- Drives a rover's rubber track, 66 mm wide, pitch 25 mm.
- The belt's inner face runs 46 mm from the axis, its cords 1.7 mm further out.
- Drive lugs: one row along each edge of the belt, 9.5 mm wide, 6 mm high, 10 mm long at the root and 6 mm at the tip.
- Shaft: 12 mm, with a 4 x 4 x 40 mm key whose top is 7.5 mm from the axis. Shoulders of 17 mm clamp the wheel, 23 mm each side of its middle, with about 3 kN.
- Fixed bearing hubs, 52 mm across, come to 28 mm from the middle; the side plates are at 35 mm.
- Peak torque 11 N m, belt pull 230 N, and up to 380 N of the rover's weight.
- Runs in mud and grit without grease.
- Four a year.

At the cords' radius of 47.7 mm the belt goes round in 300 mm, which is 12 pitches. So each rim gets 12 milled pockets, 10.4 mm wide, which take the lugs with 0.4 mm to spare at the root. Their floors are 1.2 mm below the lugs' tips.

The wheel is 92 x 66 mm and supports the full belt. Recesses of 66 mm in both ends make room for the bearing hubs and leave a 46 mm long middle for the key. There, 11 N m on a 6.6 mm lever presses 1,670 N on about 1.8 x 36 mm: 26 MPa, well under acetal's yield of roughly 65 MPa. The clamped ends see about 35 to 40 MPa and will creep, so the clamping needs renewing.

Acetal runs dry against rubber and grit and doesn't rust. I turn it from rod and broach the keyway. Six 20 mm holes lighten the middle, and the keyway lies between two of them.

The part in build123d (millimetres):

```python
"""Track sprocket."""

from build123d import *

EDGE_BREAK = 0.5
SPROCKET_TEETH = 12
TRACK_W = 66
WHEEL_R = 46
WHEEL_W, SPROCKET_RECESS, POCKET_W, POCKET_R = 46, 66, 10.4, 44
BIG_BEARING = (12, 28, 8, 17.1)
SHAFT_D = BIG_BEARING[0]
KEY_W = 4
KEYWAY_TO = 7.8


def stepped(*runs, inside=False, edge=EDGE_BREAK):
    """The (r, z) outline of turned steps, each (diameter, from, to), with a lead-in chamfer at both ends."""
    line = [(d / 2, z) for d, *ends in runs for z in ends]
    (r0, z0), (r1, z1), lean = line[0], line[-1], edge if inside else -edge
    return [(r0 + lean, z0), (r0, z0 + edge), *line[1:-1], (r1, z1 - edge), (r1 + lean, z1)]


def half_section(outside, inside=None):
    """The face that is revolved about Z."""
    inside = inside or [(0, outside[0][1]), (0, outside[-1][1])]
    with BuildSketch(Plane.XZ) as section:
        Polygon(*outside, *inside[::-1], align=None)
    return section.sketch


KEYED_BORE = SHAFT_D + 0.03


def keyway(length, wide=KEY_W, to=KEYWAY_TO):
    with Locations((to / 2, 0)):
        Box(to, wide, 2 * length, mode=Mode.SUBTRACT)


SPROCKET_OUTSIDE = stepped((2 * WHEEL_R, -TRACK_W / 2, TRACK_W / 2))
SPROCKET_INSIDE = stepped((SPROCKET_RECESS, -TRACK_W / 2, -WHEEL_W / 2), (KEYED_BORE, -WHEEL_W / 2, WHEEL_W / 2), (SPROCKET_RECESS, WHEEL_W / 2, TRACK_W / 2), inside=True)
SPROCKET_HOLES = (6, 20, 22.5)  # lightening holes: how many, across, from the axis


def lug_pocket():
    with BuildSketch() as pocket:
        SlotCenterPoint((POCKET_R + 5, 0), (POCKET_R, 0), POCKET_W)
    return pocket.sketch


pocket = lug_pocket()
with BuildPart() as sprocket:
    revolve(half_section(SPROCKET_OUTSIDE, SPROCKET_INSIDE), Axis.Z)
    for z in (-TRACK_W / 2, WHEEL_W / 2):
        with BuildSketch(Plane.XY.offset(z)):
            with PolarLocations(0, SPROCKET_TEETH):
                add(pocket)
        extrude(amount=(TRACK_W - WHEEL_W) / 2, mode=Mode.SUBTRACT)
    with PolarLocations(SPROCKET_HOLES[2], SPROCKET_HOLES[0], start_angle=30):
        Hole(SPROCKET_HOLES[1] / 2)
    keyway(TRACK_W)

result = sprocket.part
```
